The shell of a robotic mower has an opening low on its right flank, and this part fills it, so that hands and feet stay away from the blades.

Datum is the ground under the middle of the rear axle. The shell's outside runs straight, 204 mm to the right, as far as 322 mm ahead, then curves inward with a 170 mm radius. The opening starts 158 mm ahead at the shell's foot, 32 mm above the ground, and its rear edge slopes forward, through 172 ahead at a height of 66 mm, to the upper edge. Its upper edge is 89 mm high at 198 ahead and falls evenly to 74 at 520. The front guard begins at 412.5 ahead, at a height of 66 mm.

Screw posts in the shell, with 3.2 mm pilots, end 75 mm above the ground at (193 right, 215 ahead), (193, 300) and (179, 385). The moving deck reaches 184 mm to the right and 290 mm ahead. Keep at least 30 mm above the ground.

The mower bumps into things with 9.2 kg at 0.32 m/s. Sun, wet grass. 150,000 a year.

A bump brings ½ x 9.2 x 0.32² = 0.5 J, so a springy plastic wall is enough. I use ASA, which stands sunlight and knocks, at 2.5 mm.

The wall follows the shell's line, set 0.6 mm inside it, so that a small mismatch looks like a step and doesn't catch. It reaches down to 34 mm above the ground and keeps a gap of 0.3 mm to the opening's edge.

The posts end at 75 mm, so a shelf 3 mm thick runs along the inside just under them, with three 4.4 mm holes for screws from below. It also stiffens the long wall. Beside the deck it ends 185.5 mm from the centre, outside the deck's reach. From 322 mm ahead it follows the curve, and comes in to 156 mm at the front end, but the deck ends at 290.

At the front, the end leans by 3.2° above its tip and is cut back below it. The leaning face lets the mould's halves shut there without scraping. The whole part comes out of a simple two-plate mould, since wall and shelf are open from above and below.

The model, in CadQuery:

```python
"""Side skirt. The origin is the brief's datum: right is -x, ahead is -y, up is +z. The comb is the front guard."""

import math
import cadquery as cq


def tan(degrees):
    return math.tan(math.radians(degrees))


WALL = 3
THIN = 2.5
THIN_CORNER = THIN / 2
DRAFT = 1
CASE_HOLE = 4.4
SHELL_BELT = [(-204, -30), (-204, -372), (-142, -468)]
BELT_RADIUS = 170
SHELL_Z = 32
SHELL_EDGE_LEAN = 3.2  # degrees: the lean of the guards' ends, on which their moulds shut
NOTCH_SIDE = [(-153, 20), (-172, 66), (-198, 89.5), (-520, 74.3), (-520, 20)]
NOTCH_GAP = 0.3
SHELF_Z = 72
SKIRT_SCREWS = [(-193, -215), (-193, -300), (-179, -385)]
SKIRT_END, SKIRT_TIP_Z = -412, 66


def belt_path():
    """The shell's belt along the skirt: straight, round the corner, and on toward the front."""
    start, corner, end = SHELL_BELT
    turn = math.atan2(end[0] - corner[0], corner[1] - end[1])
    reach = BELT_RADIUS * math.tan(turn / 2)
    return (
        cq.Workplane("XY")
        .moveTo(*start)
        .lineTo(corner[0], corner[1] + reach)
        .tangentArcPoint(
            (corner[0] + reach * math.sin(turn), corner[1] - reach * math.cos(turn)),
            relative=False,
        )
        .lineTo(*end)
    )


def shell_notch():
    """The cut-out of the shell's lower edge that the side skirt and the comb fill."""
    return (
        cq.Workplane("YZ", origin=(-240, 0, 0))
        .polyline(NOTCH_SIDE)
        .close()
        .offset2D(-NOTCH_GAP)
        .extrude(140)
        .edges(cq.selectors.NearestToPointSelector((-170, -172, 66)))
        .fillet(10 - NOTCH_GAP)
        .edges(cq.selectors.NearestToPointSelector((-170, -198, 89.5)))
        .fillet(14 - NOTCH_GAP)
    )


def guard_wall():
    """The wall and the shelf of the guard, swept along the belt."""
    (x, y), foot, shelf, head = SHELL_BELT[0], SHELL_Z + 2, SHELF_Z + WALL, 120

    def at(depth, z):  # so deep inside the shell's skin
        return x + depth - (100 - z) * tan(DRAFT), z

    corners = [
        at(0.6, foot),
        at(0.6 + THIN, foot),
        at(0.6 + THIN, SHELF_Z),
        (x + 18.5, SHELF_Z),
        (x + 18.5, shelf),
        at(0.9 + THIN, shelf),
        at(0.9 + THIN - 2 * (head - shelf) * tan(DRAFT), head),
        at(0.6, head),
    ]
    section = (
        cq.Sketch()
        .polygon([*corners, corners[0]])
        .vertices(cq.selectors.BoxSelector((x, SHELF_Z - 1, -1), (x + 6, shelf + 1, 1)))
        .fillet(THIN_CORNER)
        .reset()
    )
    return (
        cq.Workplane("XZ", origin=(0, y, 0))
        .placeSketch(section)
        .sweep(belt_path(), transition="transformed")
    )


def guard_end(z):
    """(y, z) on the end of the skirt."""
    return SKIRT_END + (z - SKIRT_TIP_Z) * tan(SHELL_EDGE_LEAN), z


def skirt_zone():
    return (
        cq.Workplane("YZ", origin=(-240, 0, 0))
        .polyline([(-100, 20), (SKIRT_END + 24, 20), guard_end(SKIRT_TIP_Z), guard_end(130), (-100, 130)])
        .close()
        .extrude(140)
    )


screw_holes = (
    cq.Workplane("XY", origin=(0, 0, SHELF_Z - 1))
    .pushPoints(SKIRT_SCREWS)
    .circle(CASE_HOLE / 2)
    .extrude(5)
)

skirt = guard_wall().intersect(shell_notch()).intersect(skirt_zone()).cut(screw_holes)

result = skirt
```
